An instrument stand rests on three stainless M8 x 1 levelling screws. Once the stand is level, something has to take up the thread's play at each screw so that the setting stays put. The operator does this with bare fingers, reaching under the stand's base, and undoes it at the next levelling.

The part runs on the screw below the base and tightens up against the base's flat, painted underside. Below it, 17.5 mm from that underside, is the top of the pad that the screw stands in. The base must still be able to come down by 5 mm. The corners of the base have a radius of at least 19 mm about the screw, and the part should not stick out beyond them. Dry indoor use. 600 a year.

The height is limited first: 17.5 mm less 5 mm of travel leaves 12.5 mm, so the nut is 12 mm high. That still gives 1.5 diameters of thread.

Brass is the choice because the screw is stainless, and stainless on stainless tends to gall when it is jammed again and again. The nut is turned, knurled and tapped from C360 bar, then chrome plated with the thread masked.

Fingers need diameter, so the lower 7 mm is a knurled rim of 36 mm, 1 mm inside the base's corner. The upper 5 mm narrows to a 16 mm boss. Only the boss touches the base, so the rim stands 5 mm clear of the paint and fingertips can get over its edge. Both edges of the rim have 0.5 mm chamfers.

The model, in CadQuery:

```python
"""Lock nut."""

import cadquery as cq

BREAK = 0.5  # edge chamfer
LEVEL_KNOB_D = 36
LOCK_NUT_TAP_D, LOCK_NUT_TAP_START = 8, 12  # M8 x 1, tapped through
LOCK_NUT_RIM = 7

nut = (
    cq.Workplane("XY")
    .circle(LEVEL_KNOB_D / 2)
    .extrude(LOCK_NUT_RIM)
    .edges("%CIRCLE")
    .chamfer(BREAK)
    .faces(">Z")
    .workplane()
    .circle(16 / 2)
    .extrude(LOCK_NUT_TAP_START - LOCK_NUT_RIM)
    .faces(">Z")
    .workplane()
    .hole(LOCK_NUT_TAP_D)
)

result = nut
```
